The front edge of our quadcopter's bottom plate takes blows from stones and rough ground in a nose-down landing, of up to 86 N. It needs a replaceable protector, 5,000 a year.

Datum: plate underside at the craft's centre, y negative toward the nose. The plate is 3 mm thick. Its front outline runs through (0, -75), (±8.5, -73) and (±16.8, -77), with corner radii of 12, 4 and 3.5 mm, then straight back at x = ±16.8.

Two M3 x 8 button-head screws come from below at (±13.5, -69) into threads that start at the plate's top face and are 5 mm deep. The threads are in the camera cage's two metal feet, which stand on that face from x = ±10.5 to ±16.5 and from y = -75.5 to -56, so their fronts overhang the plate's edge. Two more screw heads, 5.7 mm across, sit on the underside at (±13.5, -59.5) and must stay free. The ground is 4.5 mm below the plate. Expect grit and concrete.

A soft tray round the plate's end puts the blow straight into the plate's edge and keeps it off the screws. The rim covers 2.8 mm of the edge's height, so over 10 mm of edge 86 N is 86 / (10 x 2.8) = 3.1 MPa, which TPU takes. It is injection moulded.

The floor is 2.5 mm thick and ends 2 mm above the ground. The rim is about 1.45 mm thick, has 0.2 mm of play round the plate and ends 0.2 mm below its top face. The back is open at y = -63, just ahead of the other screw heads, and the tray goes on from below. The rim's ends lean 3 degrees where the mould shuts, and the walls have 1 degree of draft.

The rim ends that low because of the cage's feet: they overhang the plate's edge by over 0.5 mm, and the play is only 0.2 mm. A rim that rose 1 mm above the plate's top face would hit them, and the tray couldn't seat.

Under each screw head 1.2 mm of TPU remains, so the screws take only 0.15 N m. They reach 3.8 mm into the thread. The heads stand 0.35 mm proud of the floor, a trade-off for that thickness under them.

CAD program (build123d, mm):

```python
"""Chin bumper. z = 0 is the ground; the plate's underside, the brief's datum, is at z = 4.5."""

import math
from build123d import *

BOTTOM_Z = 4.5
BODY_HALF = 16.5
NOSE_X = 13.5
NOSE_LOW_Y = -69
NOSE_END = -74.5
M3_CLEAR = 3.2
HEAD_CLEAR = 6.2
DRAFT = 1
SHUT_OFF = 3  # the lean of an edge along which a mould's core shuts on its cavity
GUARD_WALL = 1.5
GUARD_PLAY = 0.2
CHIN = [(0, NOSE_END - 0.5, 12), (8.5, NOSE_END + 1.5, 4), (BODY_HALF + 0.3, NOSE_END - 2.5, 3.5)]
BUMPER_LOW, BUMPER_TOP, BUMPER_BACK, BUMPER_SEAT = 2, 7.3, -63, 3.3  # the rim ends 0.2 under the plate's top face, clear of the cage's feet


def both_sides(half):
    """The corners of the half at x >= 0, and their mirror images."""
    return [*half, *[(-x, y, *rest) for x, y, *rest in reversed(half) if x]]


def pairs(*points):
    return [(side * x, y) for x, y in points for side in (1, -1)]


def outline(corners, grow=0):
    """A face inside the corners (x, y) or (x, y, radius), all of its edges moved out by grow."""
    points = [Vector(c[0], c[1]) for c in corners]
    if sum(a.cross(b).Z for a, b in zip(points, points[1:] + points[:1])) < 0:
        return outline(corners[::-1], grow)
    runs = []
    for k, corner in enumerate(corners):
        come, go = (points[k] - points[k - 1]).normalized(), (points[(k + 1) % len(points)] - points[k]).normalized()
        turn = math.atan2(come.cross(go).Z, come.dot(go))
        out = Vector(come.Y + go.Y, -come.X - go.X).normalized()
        at = points[k] + out * (grow / math.cos(turn / 2))
        radius = corner[2] + math.copysign(1, turn) * grow if len(corner) > 2 and abs(turn) > 1e-6 else 0
        if radius > 0:
            back, sag = radius * math.tan(abs(turn) / 2), radius * (1 / math.cos(turn / 2) - 1)
            runs.append([at - come * back, at - out * math.copysign(sag, turn), at + go * back])
        else:
            runs.append([at])
    edges = []
    for run, after in zip(runs, runs[1:] + runs[:1]):
        edges += [Edge.make_three_point_arc(*run)] if len(run) == 3 else []
        edges.append(Edge.make_line(run[-1], after[0]))
    return Face(Wire(edges))


def lathe_section(corners):
    """A section (radius, z) to revolve about z."""
    return Plane.XZ * outline(corners)


def tray(corners, low, floor, top):
    """A drafted tray round the end of a plate, and the pocket that the plate lies in."""
    slope = math.tan(math.radians(DRAFT))
    with BuildPart() as shell:
        extrude(Plane.XY.offset(top) * outline(corners, GUARD_PLAY + GUARD_WALL), low - top, taper=DRAFT)
        chamfer(shell.faces().sort_by(Axis.Z)[0].edges(), 0.6)
    with BuildPart() as pocket:
        extrude(Plane.XY.offset(top) * outline(corners, GUARD_PLAY + (top - floor) * slope), floor - top, taper=DRAFT)
    return shell.part, pocket.part


def tray_mouth(edge, inward, lean):
    """The plane through the edge of a tray's floor where the plate comes in, its top leaning inward."""
    return Plane(edge, z_dir=(*inward, -math.tan(math.radians(lean))))


def counterbore(seat, top):
    """The section of a moulded hole for an M3 button head that comes from below."""
    head, slope = HEAD_CLEAR / 2, math.tan(math.radians(DRAFT))
    return lathe_section([(0, -1), (head + (seat + 1) * slope, -1), (head, seat), (M3_CLEAR / 2, seat), (M3_CLEAR / 2, top), (0, top)])


def screw_pocket(seat, top):
    with BuildPart() as pocket:
        revolve(counterbore(seat, top), Axis.Z)
    return pocket.part


BUMPER_PLAN = both_sides([*CHIN, (BODY_HALF + 0.3, BUMPER_BACK + 20)])
BUMPER_MOUTH = (0, BUMPER_BACK, BOTTOM_Z), (0, -1)

shell, pocket = tray(BUMPER_PLAN, BUMPER_LOW, BOTTOM_Z, BUMPER_TOP)
with BuildPart() as bumper:
    add(shell)
    add(pocket, mode=Mode.SUBTRACT)
    for lean in (-DRAFT, SHUT_OFF):  # the floor's end, and the ends of the rim
        split(bisect_by=tray_mouth(*BUMPER_MOUTH, lean), keep=Keep.TOP)
    with Locations(*pairs((NOSE_X, NOSE_LOW_Y))):
        add(screw_pocket(BUMPER_SEAT, BOTTOM_Z), mode=Mode.SUBTRACT)

result = bumper.part
```
